A fingertip must be able to work the power switch inside a toy quadcopter's hull, and this small piece carries the push outside.

Distances run outward from the face of the switch's body. The lever is 2 mm wide along the slide, 1.5 mm high and 4 mm long, and moves 2 mm with about 2 N. The hull wall lies from 5.4 to 6.4 mm. It has a round-ended slot, 4 mm high and 6.6 mm long, centred on the lever's travel. The slot lies half in the lower shell and half in the upper, so the piece can be on the lever before the hull is closed. It must not fall out if it works loose, nor stand more than 1.5 mm proud, where it would catch in a pocket. 100,000 a year, used indoors.

Only a short plug is needed, moulded in ABS in its own colour so that players find the switch.

A blind socket, 1.96 × 1.46 mm and 2.25 mm deep, presses onto the end of the lever with 0.04 mm of grip. No glue or clip is needed.

The piece has two diameters. The inner 3 mm is 4.6 mm across, wider than the 4 mm slot, so a loose knob stays in the hull. The outer part is 3.4 mm across and passes through the slot with 0.3 mm above and below. Lengthwise the slot allows 3.2 mm of movement against the switch's 2 mm, so the switch sets the ends of travel and the wall does not.

The total length of 5.5 mm leaves the rounded tip about 0.9 mm outside the hull, enough for a fingertip. The draft of 1° and the blind socket let it leave a simple two-part mould.

CAD program (FreeCAD, mm):

```python
"""Switch knob. Z points outward from its inner end, which lies 1.75 mm from the face of the switch's body; X runs along the slide."""

import math
import FreeCAD as App
import Part
from FreeCAD import Vector

DRAFT = 1
PRESS = 0.04
SLIDE_AT = (-11, -11.6)
SLIDE_BODY, LEVER_X, LEVER_Y, LEVER_L = (8.6, 4.4, 4.5), 2, 1.5, 4
KNOB_D, KNOB_FROM, KNOB_L, KNOB_HUB_D, KNOB_HUB_L = 3.4, -15.6, 5.5, 4.6, 3


def tan(degrees):
    return math.tan(math.radians(degrees))


def peg(d, z0, z1):
    """A drafted round boss, d across at z0, narrowing toward z1."""
    h = z1 - z0
    return Part.makeCone(d / 2, d / 2 - h * tan(DRAFT), h, Vector(0, 0, z0))


knob = peg(KNOB_HUB_D, 0, KNOB_HUB_L).fuse(peg(KNOB_D, KNOB_HUB_L, KNOB_L)).removeSplitter()
knob = knob.makeFillet(0.7, [e for e in knob.Edges if e.CenterOfMass.z > KNOB_L - 0.01])

x, y = LEVER_X - PRESS, LEVER_Y - PRESS
depth = KNOB_FROM - SLIDE_AT[1] + SLIDE_BODY[2] / 2 + LEVER_L
knob = knob.cut(Part.makeBox(x, y, depth, Vector(-x / 2, -y / 2, 0)))  # the slide switch's lever

result = knob
Part.show(result)
```
